- Closes the cell bay in the underside of an indoor toy robot and carries the cells with their holder, 105 g. The user opens it with a tool.
- Datum: centre line of the robot, y toward the back, outer floor face z 0, mm.
- Opening in the 2.4 floor: 59.4 wide from y 10.55 to 52.45. Behind it, a bay 20.8 wide runs to y 60.95. In front, a round-ended bay 11.6 wide runs to y −3.3.
- Two notches, 9.6 wide at x ±21, end at y 54.35 in ledges. The ledges' upper faces lie at z 1.1, with 2.8 of room behind the edge.
- M3 thread at (0, 2.5), from z 3.4 up. The face round it, at z 2.4, stops the door's tab. A recess in that face, 7 across and 1 deep, takes a nylon retaining washer, 6 across and 0.5 thick, that grips the screw's thread.
- The door must lie flush outside, and the holder rests on its inner face.
- 1,500 pieces a year.

The door has to come off with one tool action and carry only about 1 N. I hook it at the back and screw it at the front. It is a flat ABS moulding, 2.4 mm thick like the floor, so that it lies flush on both faces.

Its outline follows the opening with a 0.3 mm gap all round, enough for moulded edges. Two tongues, 9 mm wide and 1.2 mm thick, reach 2.5 mm over the ledges with 0.1 mm of height to spare. They lie level with the inner face, so the holder still rests on a flat surface. The door tilts in, tongues first, and swings shut.

At the front tab a countersunk hole takes an M3 screw, whose head then doesn't stand out under the robot. The retaining washer, on the thread just inside the door, keeps the screw in the door when it is undone. The tongues are the only steps in height, and all faces draw straight out of a two-part mould without slides.

The model, in FreeCAD:

```python
"""Battery door. Two tongues hook in at the back; one captive screw holds the front, and lifts it as it is undone.

The outer face lies on z = 15 here, which is z 0 in the brief; x and y are the same.
"""

import FreeCAD as App
import Part
from FreeCAD import Vector

PLAY = 0.3  # on the diameter of a round slip fit, or on each side of a flat one
CLEAR_D = {1.6: 1.8, 2: 2.2, 2.5: 2.9, 3: 3.4}
SINK_D = 6.8  # for ISO 10642 M3
SKIRT_Z = 15
FLOOR_T = 2.4
FLOOR_TOP = SKIRT_Z + FLOOR_T
PACK = (58, 29.5, 32)
BAY_Y, BAY_WALL = 37, 1.8
BAY_L = PACK[0] + 2 * PLAY
BAY_W = PACK[1] + 2 * PLAY
BAY_FRONT = BAY_Y - BAY_W / 2
BAY_BACK = BAY_Y + BAY_W / 2
LEAD_ROOM = (48, 11)  # ahead of the holder, between two ribs, for a finger and for the slack of its lead
THUMB_ROOM = (20, 8.5, 14)  # behind the holder
ROOM_FRONT = BAY_FRONT - LEAD_ROOM[1]
DOOR_SCREW_Y = 2.5
DOOR_TAB_W = 11
TONGUE_X, TONGUE_W, TONGUE_L, TONGUE_T = 21, 9, 2.5, 1.2
TONGUE_Y = BAY_BACK + BAY_WALL + 0.5  # the edge of the ledges that the door's tongues lie on


def rectangle(x0, x1, y0, y1):
    corners = [(x0, y0), (x1, y0), (x1, y1), (x0, y1), (x0, y0)]
    return Part.Face(Part.makePolygon([Vector(x, y, SKIRT_Z) for x, y in corners]))


def slot(y0, y1, r):
    """A slot along y, between the centres of its round ends."""
    a, b = Vector(r, y0, SKIRT_Z), Vector(r, y1, SKIRT_Z)
    c, d = Vector(-r, y1, SKIRT_Z), Vector(-r, y0, SKIRT_Z)
    return Part.Face(Part.Wire([
        Part.LineSegment(a, b).toShape(),
        Part.Arc(b, Vector(0, y1 + r, SKIRT_Z), c).toShape(),
        Part.LineSegment(c, d).toShape(),
        Part.Arc(d, Vector(0, y0 - r, SKIRT_Z), a).toShape(),
    ]))


def countersink(depth):
    """The room of a screw hole that runs up from z = 0, with its countersink."""
    r, sink_r = CLEAR_D[3] / 2, SINK_D / 2
    points = [(0, 0), (sink_r, 0), (r, sink_r - r), (r, depth), (0, depth), (0, 0)]
    section = Part.Face(Part.makePolygon([Vector(x, 0, z) for x, z in points]))
    return section.revolve(Vector(0, 0, 0), Vector(0, 0, 1), 360)


def door_outline(gap):
    """The battery door, with its screw tab and the roots of its tongues, grown by gap.

    The faces overlap.
    """
    edge = gap + 0.1
    faces = [
        rectangle(-BAY_L / 2 - edge, BAY_L / 2 + edge, ROOM_FRONT - edge, BAY_BACK + edge),
        rectangle(-THUMB_ROOM[0] / 2 - edge, THUMB_ROOM[0] / 2 + edge, BAY_Y, BAY_BACK + THUMB_ROOM[1] + edge),
    ]
    for x in (-TONGUE_X, TONGUE_X):
        faces.append(rectangle(x - TONGUE_W / 2 - gap, x + TONGUE_W / 2 + gap, BAY_Y, TONGUE_Y + gap - PLAY))
    faces.append(slot(DOOR_SCREW_Y, DOOR_SCREW_Y + DOOR_TAB_W, DOOR_TAB_W / 2 + gap))
    return faces


parts = [face.extrude(Vector(0, 0, FLOOR_T)) for face in door_outline(0)]
for side in (-1, 1):
    corner = Vector(side * TONGUE_X - TONGUE_W / 2, TONGUE_Y - TONGUE_L, FLOOR_TOP - TONGUE_T)
    parts.append(Part.makeBox(TONGUE_W, 2 * TONGUE_L, TONGUE_T, corner))
door = parts[0].multiFuse(parts[1:]).removeSplitter()
door = door.cut(countersink(FLOOR_T).translated(Vector(0, DOOR_SCREW_Y, SKIRT_Z)))

result = door.removeSplitter()
Part.show(result)
```
